The robot's last piece: tools bolt to it, and it houses a small circuit board. Datum z = 0 is its face toward the last joint; the tool face must lie at z −30.7.

- Joint side: a flange 88 across with a spigot 68.92 across and 7 long. Ten M3 screws on radius 38.5, at ±30, 60, 90, 120 and 150°, engage 7 mm. An M4 set screw at 0°, z −4, enters the spigot's notch.
- Tool side: ISO 9409-1-50-4-M6. The tool's screws engage 6.5 mm.
- Board: 67 across, underside at z −16, on 1.5 mm spacers, held by two M2.5 at y ±29 that reach 2.9 mm into your part.
- An M8 × 0.5 panel socket, 7 mm of thread, faces sideways at 180°, z −11.5. Its joint must be watertight.

Payload 10 kg, peak torque 56 Nm, IP54. We build 3,000 a year.

Both faces must run true to each other, and nearly all the form is round, so it is turned from 6061 bar, then milled for holes and flat, and anodised.

From the joint's side a 69 mm well takes the spigot and then the board, with 1 mm round it. Its floor at z −17.5 suits the 1.5 mm spacers. On the tool side stand the standard's 63 mm pilot, 6.5 mm high, and the 31.5 mm recess, 6 mm deep. The floor between recess and well is 7.2 mm thick.

The four M6 threads are 9.5 mm deep, more than the screws need, and their drill points stop about 2 mm short of the well, so no water gets in there. The 6 mm pin hole is 7 mm deep.

A flat 41.5 mm from the axis gives the socket its sealing face and leaves a 7 mm wall, all of which its thread uses.

CAD program (build123d, mm):

```python
"""Tool flange."""

import functools
import math
from types import SimpleNamespace
from build123d import *

TOOL_REACH = 92.2
PITCH = {2.5: 0.45, 3: 0.5, 4: 0.7, 5: 0.8, 6: 1, 8: 1.25}
HEX_HEAD = {3: (5.5, 2, 7, 0.5), 4: (7, 2.8, 9, 0.8), 6: (10, 4, 12, 1.6)}  # flats, height, washer and its thickness
LEAD_IN = 0.4
SEAM_ANGLES = [side * a for side in (1, -1) for a in (30, 60, 90, 120, 150)]  # five screws a side
PORT_DEPTH = 7.5
ALIGN_D = 4
ALIGN_Z = 4
BAND_T = 2
WEAR_T = 1
REAR_T = 4.5
LIP = 1.5
BEARING_W = 7
SEAL_W = 4
PRELOAD_H = 1.2
STANDOFF_H, BOARD_T = 22, 1.6
HUB_WALL = 3
STEADY_W = 4
RING_Z = 2.5
RING_H = 7
HOLDER_TURN = 40
ANCHOR_SCREW = 5


class Size(SimpleNamespace):
    """One size of joint module. z runs from the output face to the lid, and the side port looks along +x."""

    def __init__(self, **given):
        super().__init__(**given)
        s = self
        s.slope = math.tan(math.radians(s.tilt))
        s.inner_r = s.radius - s.wall
        s.spline_z = s.rim + s.groove
        s.mouth_z = s.spline_z + WEAR_T
        s.race_z = s.spline_z + s.spline_w
        s.plate_z = s.race_z + s.race_w + s.brim
        s.floor_z = s.plate_z + s.plate_t
        s.front_z = s.floor_z - BEARING_W
        s.seal_z = s.front_z - 1 - SEAL_W
        s.stack_z = s.floor_z + 1.5 + s.end_turn
        s.coil_top = s.stack_z + s.stack + s.end_turn
        s.sleeve_z = s.coil_top + 2.5
        s.sleeve_r = s.hole_r + 4
        s.deck_z = s.sleeve_z + REAR_T
        s.rear_z = s.deck_z - LIP - PRELOAD_H - BEARING_W
        s.end_r = s.rear[0] / 2 - 0.5
        s.hub_r = s.end_r + HUB_WALL
        s.tube_r = s.steady[0] / 2
        s.bore_r = s.tube_r + 0.5
        s.pilot_r = s.inner_seal[1] / 2 + 1.5
        s.pilot_z = s.race_z - 2.5
        s.lip_r = s.radius - BAND_T / 2
        s.anchor_r = s.tube_r + ANCHOR_SCREW
        s.board_z = s.deck_z + STANDOFF_H
        s.board_top = s.board_z + BOARD_T
        s.tube_top = s.board_top + RING_Z + RING_H
        s.holder = tuple(Vector(s.holder_r, 0).rotate(Axis.Z, HOLDER_TURN))[:2]
        s.gear_angles = [(k + 0.5) * 360 / s.gear_screws for k in range(s.gear_screws)]
        s.cam_angles = (45, 135, 225, 315)
        s.seat = Pos(0, 0, s.seat_z) * Rot(0, -s.tilt, 0)
        s.port = Plane((s.port_x, 0, s.port_z), x_dir=(0, 0, 1), z_dir=(1, 0, 0)).location


LARGE = Size(
    name="Large", radius=75, port_z=90, port_x=86, blend=(2.6, 3), seat_z=139, tilt=22, rim=4, groove=7,
    top=180, dome=420, apex=36, edge=12, lid_r=65.5, pillars={30: 60, 90: 55, 150: 50, 210: 50, 270: 55, 330: 60},
    wall=5, floor_t=15, ring_t=20, port_r=60, spigot_t=3, seam_d=6, seam_len=16, seam_r=67, twist=9, align_len=16,
    gear=32, gear_r=71, spline_r=55, spline_w=14, flex_r=40.5, race_w=23, roller_r=58, brim=4, plate_t=4,
    gear_d=5, gear_screws=12, mount_r=66, mount_len=40, output_r=50, output_len=40, cam_d=4, cam_r=21.5, cam_len=10,
    stator_r=50, rotor_r=31, stack=34, end_turn=8, hole_r=54, front=(35, 47, BEARING_W), rear=(30, 42, BEARING_W), seal=(38, 48, SEAL_W), snap_ring=True,
    tube_t=1, inner_seal=(20, 26, 4), steady=(20, 27, STEADY_W), key=(3, 1.8), plugs=("Mini-Fit 2x3", "Mini-Fit 2x3"),
    pin_r=44, ring_r=15, board_r=62, board_flat=53, holder_r=31, lead_y=-12, waves=(2, 4, 0.5, 340), clip=(1.5, 33, 3.9, 5.6),
    sockets=dict(port=(46, 0), tube=(-1, 39), motor=(44, -24), brake=(-40, -26)), motor_plug="MR30", amps=13, lead=16,
    rated=265, peak=330, speed=120, motor="3.3 Nm, 9 Nm peak")
MEDIUM = Size(
    name="Medium", radius=58, port_z=68, port_x=68, blend=(0.7, 2.5), seat_z=104.5, tilt=23, rim=3, groove=5,
    top=138, dome=320, apex=30, edge=11, lid_r=49.5, pillars={45: 45, 135: 40, 225: 40, 315: 45},
    wall=4.5, floor_t=12.5, ring_t=15, port_r=46.5, spigot_t=2.5, seam_d=4, seam_len=12, seam_r=51.5, twist=9, align_len=12,
    gear=25, gear_r=55, spline_r=42.5, spline_w=10, flex_r=31.5, race_w=17, roller_r=44.5, brim=3, plate_t=3,
    gear_d=4, gear_screws=12, mount_r=51, mount_len=30, output_r=38.5, output_len=30, cam_d=3, cam_r=18, cam_len=8,
    stator_r=38, rotor_r=24, stack=25, end_turn=6, hole_r=42, front=(30, 42, BEARING_W), rear=(25, 37, BEARING_W), seal=(32, 42, SEAL_W), snap_ring=True,
    tube_t=1, inner_seal=(17, 23, 3), steady=(17, 23, STEADY_W), key=(3, 1.8), plugs=("Micro-Fit 2x2", "Mini-Fit 2x3"),
    pin_r=33, ring_r=13, board_r=50, board_flat=42, holder_r=27, lead_y=-10, waves=(2, 3, 0.5, 180), clip=(1.5, 28.6, 3.5, 5),
    sockets=dict(port=(35, 0), tube=(0, 30), motor=(28.5, -21.3), brake=(-31, -24)), motor_plug="MR30", amps=10, lead=16,
    rated=129, peak=150, speed=180, motor="1.6 Nm, 4.4 Nm peak")
SMALL = Size(
    name="Small", radius=44, port_z=61.5, port_x=54.2, blend=(7, 2.5), seat_z=90, tilt=23, rim=2.5, groove=4,
    top=116, dome=260, apex=20, edge=9, lid_r=36.5, pillars={60: 45, 180: 40, 300: 45},
    wall=4, floor_t=10, ring_t=13, port_r=34.5, spigot_t=2, seam_d=3, seam_len=10, seam_r=38.5, twist=12, align_len=10,
    gear=20, gear_r=40.5, spline_r=33, spline_w=8.5, flex_r=25.5, race_w=14, roller_r=33.5, brim=2.5, plate_t=3,
    gear_d=3, gear_screws=8, mount_r=37.5, mount_len=25, output_r=29.5, output_len=20, cam_d=3, cam_r=16, cam_len=8,
    stator_r=26, rotor_r=17.5, stack=15, end_turn=4.5, hole_r=29.5, front=(25, 37, BEARING_W), rear=(20, 32, BEARING_W), seal=(28, 35, SEAL_W), snap_ring=False,
    tube_t=1, inner_seal=(15, 21, 3), steady=(15, 21, STEADY_W), key=(2, 0.7), plugs=("Micro-Fit 2x2", "Micro-Fit 2x2"),
    pin_r=22, ring_r=12, board_r=38, board_flat=31, holder_r=22, lead_y=-6, waves=(1, 3, 0.4, 65), clip=(1.2, 23.9, 3, 4.4),
    sockets=dict(port=(26, 0), tube=(-2, 24), motor=(19.5, -15.8), brake=(-16, -27)), motor_plug="Micro-Fit 3", amps=3, lead=22,
    rated=40, peak=56, speed=180, motor="0.5 Nm, 1.5 Nm peak")
MODULES = (LARGE, LARGE, MEDIUM, SMALL, SMALL, SMALL)
BOLT_ANGLES = (45, 135, 225, 315)
FLANGE_H = TOOL_REACH - SMALL.port_z
PILOT_R, PILOT_H, RECESS_R, RECESS_H, TOOL_BOLT_R, TOOL_PIN_D = 31.5, 6.5, 15.75, 6, 25, 6  # ISO 9409-1-50-4-M6
TOOL_THREAD, TOOL_PIN_DEPTH = 9.5, 7
WELL_Z = -17.5
SPACER_H = 1.5
TOOL_BOARD_HOLES = [(0, 29), (0, -29)]
OUTLET_D, OUTLET_Z, OUTLET_FLAT, OUTLET_W = 8, -11.5, 41.5, 14  # M8 x 0.5 for the tool socket
UP, DOWN = (Align.CENTER, Align.CENTER, Align.MIN), (Align.CENTER, Align.CENTER, Align.MAX)


def polar(r, angle, z=0):
    return (r * math.cos(math.radians(angle)), r * math.sin(math.radians(angle)), z)


def circle_of(r, angles, z=0):
    return [polar(r, a, z) for a in angles]


def facing(origin, z_dir, x_dir=None):
    return Plane(origin, x_dir=x_dir, z_dir=z_dir).location


def corners(profile):
    """The points (r, z) of a half section; a third number on a corner is its chamfer."""
    points = []
    for k, (r, z, *size) in enumerate(profile):
        for other in (profile[k - 1], profile[(k + 1) % len(profile)]) if size else ():
            step = size[0] / math.dist(other[:2], (r, z))
            points.append((r + (other[0] - r) * step, z + (other[1] - z) * step))
        if not size:
            points.append((r, z))
    return points


def turned(profile):
    with BuildPart() as piece:
        with BuildSketch(Plane.XZ):
            with BuildLine():
                Polyline(corners(profile), close=True)
            make_face()
        revolve(axis=Axis.Z)
    return piece.part


def drilled(d, depth, drill=None):
    """A blind hole down from z = 0 with its drill's point; a thread is plain, at its major diameter."""
    r = (drill or d) / 2
    step = [(r, -depth)] if drill else []
    return turned([(0, 0), (0, -depth - r * math.tan(math.radians(31))), *step, (d / 2, -depth), (d / 2, 0)])


def tapped(d, depth):
    return drilled(d, depth, d - PITCH[d])


def hole_depth(d, engaged):
    return engaged + 3.5 * PITCH[d]


def seam_depth(s):
    return hole_depth(s.seam_d, s.seam_len - s.rim - HEX_HEAD[s.seam_d][3])


@functools.cache
def port_cuts(name):
    """What a port loses below its face: the spigot's bore, ten threads and the alignment screw's."""
    s = next(m for m in MODULES if m.name == name)
    with BuildPart() as cuts:
        add(turned([(0, -PORT_DEPTH), (s.port_r, -PORT_DEPTH), (s.port_r, -LEAD_IN), (s.port_r + LEAD_IN, 0), (0, 0)]))
        with Locations(*circle_of(s.seam_r, SEAM_ANGLES)):
            add(tapped(s.seam_d, seam_depth(s)))
        with Locations(facing((s.port_r - 2, 0, -ALIGN_Z), (1, 0, 0))):
            Cylinder(ALIGN_D / 2, s.radius - s.port_r + 5, align=UP)
    return cuts.part


def tool_flange_profile():
    s = SMALL
    return [(0, RECESS_H - FLANGE_H), (RECESS_R, RECESS_H - FLANGE_H), (RECESS_R, -FLANGE_H, 0.5), (PILOT_R, -FLANGE_H, 0.5),
            (PILOT_R, PILOT_H - FLANGE_H), (s.radius, PILOT_H - FLANGE_H, 2), (s.radius, 0, 0.3), (s.port_r, 0, LEAD_IN),
            (s.port_r, WELL_Z), (0, WELL_Z)]


TOOL_BOARD_DEPTH = hole_depth(2.5, 6 - BOARD_T - SPACER_H)

with BuildPart() as flange:
    add(turned(tool_flange_profile()), rotation=(0, 0, 15))
    add(port_cuts(SMALL.name), mode=Mode.SUBTRACT)
    with Locations(*circle_of(TOOL_BOLT_R, BOLT_ANGLES, -FLANGE_H)):
        add(tapped(6, TOOL_THREAD), rotation=(180, 0, 0), mode=Mode.SUBTRACT)
    with Locations((-TOOL_BOLT_R, 0, -FLANGE_H)):
        add(drilled(TOOL_PIN_D, TOOL_PIN_DEPTH), rotation=(180, 0, 0), mode=Mode.SUBTRACT)
    with Locations(*[(x, y, WELL_Z) for x, y in TOOL_BOARD_HOLES]):
        add(tapped(2.5, TOOL_BOARD_DEPTH), mode=Mode.SUBTRACT)
    with Locations(facing((-OUTLET_FLAT, 0, OUTLET_Z), (-1, 0, 0), (0, 1, 0))):
        Box(40, OUTLET_W, 5, align=UP, mode=Mode.SUBTRACT)
        Cylinder(OUTLET_D / 2, 9, align=DOWN, mode=Mode.SUBTRACT)

result = flange.part
```
